A small drone's main board carries the motion sensor, and the frame under it shakes at motor speed, near 470 Hz. Four soft mounts must separate the two. The board and all that it carries weigh about 7 g. The cell, which the frame grips, plugs into a socket fixed rigidly to the board.

Heights are from the frame's seat, whose open sides end 1.9 mm from the mount's axis. A conical boss stands on the seat, 3.2 mm across at the foot and 2.9 mm at its top, 1.0 mm up. On it sits a steel spacer: a flange 2.9 mm across and 0.2 mm thick, then a tube 1.8 mm across up to 4.7 mm, where a 3.0 mm screw head closes it. The board is 1.0 mm thick with its underside at 1.8 mm, and has a 2.9 mm hole. At two of the seats a wall 1.4 mm high leaves a space 4.9 mm across, and the board's rim just reaches over it.

A thumb in the middle of the board puts 5 N down on each mount, and off centre up to 9 N on one. They are fitted to the board by hand, before the spacers. We need 80,000 a year.

Steel must never touch the board, so rubber has to fill the hole and stand above and below it. I mould it in silicone of 10 Shore A, which is soft and stretches enough to be tucked through a 2.9 mm hole.

A 1.0 mm groove with a 2.9 mm waist holds the board 1.8 mm above the seat. The outside is 4.8 mm, just inside the wall. Below the groove the part is a hollow skirt, which folds for fitting. Its socket follows the boss with 0.15 mm of play, so the boss centres it. A 1.8 mm bore takes the spacer, with a small lead-in from below.

Free height is 4.9 mm against 4.7 under the screw head: a 0.2 mm squeeze takes up the slack and leaves the rubber soft. The mould parts in the waist, and the flanges strip off it.

The shake sets the hardness. At about 45 Shore A the skirt, 9.3 mm2 and 1.8 mm high, would have 10 N/mm. The rubber squeezed under the screw head pushes back too: 4.5 mm2 and 2.1 mm high, it would add about 4 N/mm. On four springs of 14 N/mm, 7 g rings near 450 Hz, so the 470 Hz shake would arrive several times over. At 10 Shore A a mount has about 3 N/mm: that rings near 210 Hz and passes less than a third. It tears more easily, so tucking it through the hole is to be tried.

The mounts can't do it alone. I ask the designers of the board and the frame to move the cell's socket to the frame, with flexible leads to the board. Until it moves, the shake goes round the mounts and the board isn't separated.

I ask the frame's designer for stops beside all four seats, 1.4 mm high, so that the board lands after 0.4 mm, as it does at the two walls. The rubber then carries 1.2 N a mount, 0.13 MPa in the skirt, and the stops take the rest of the thumb's 5 to 9 N. Without them the skirt would see 0.54 MPa at 5 N and 1 MPa at 9 N, and sink a millimetre or more, past the steel flange 0.6 mm under the board.

I also ask for seats 4.8 mm across. On a seat narrower than itself the rounded foot bears on only about 3.2 mm2 and can roll over the edge; without stops that is 1.6 MPa at 5 N and 2.8 MPa at 9 N. A full seat gives it about 3.8 mm2, and with the stops 0.3 MPa.

CAD program (CadQuery, mm):

```python
"""Grommet, moulded in silicone of 10 Shore A. Its hollow skirt is folded and tucked through the board from above."""

import cadquery as cq

SEAT_Z = 18.7
BOSS_D = 3.2
BOSS_TOP_D = 2.9
BOSS_TOP = 19.7
BOARD_Z, BOARD_T = 20.5, 1
GROMMET_D, GROMMET_TOP_D, GROMMET_H = 4.8, 4.4, 4.9
GROMMET_WAIST = 2.9
GROMMET_PLAY = 0.15
SPACER_D = 1.8
SPACER_FLANGE = (2.9, 0.2)

waist, socket, bore = BOARD_Z - SEAT_Z, BOSS_TOP + SPACER_FLANGE[1] - SEAT_Z, SPACER_D / 2

grommet = (
    cq.Workplane("XZ")
    .polyline([(0, 0), (GROMMET_D / 2, 0), (GROMMET_D / 2, waist + BOARD_T), (GROMMET_TOP_D / 2, GROMMET_H), (0, GROMMET_H)])
    .close()
    .revolve(360, (0, 0), (0, 1))
    .faces("<Z or >Z").edges().fillet(0.4)
    .faces(">Z").workplane().hole(SPACER_D)
)
groove = (
    cq.Workplane("XY", origin=(0, 0, waist))
    .circle(GROMMET_D).circle(GROMMET_WAIST / 2)
    .extrude(BOARD_T)
)
grommet = (
    grommet.cut(groove)
    .cut(cq.Solid.makeCone((BOSS_D + GROMMET_PLAY) / 2, (BOSS_TOP_D + GROMMET_PLAY) / 2, socket))  # it is centred by the boss
    .cut(cq.Solid.makeCone(bore + 0.2, bore, 0.3, pnt=cq.Vector(0, 0, socket)))  # lead-in for the spacer
)

result = grommet
```
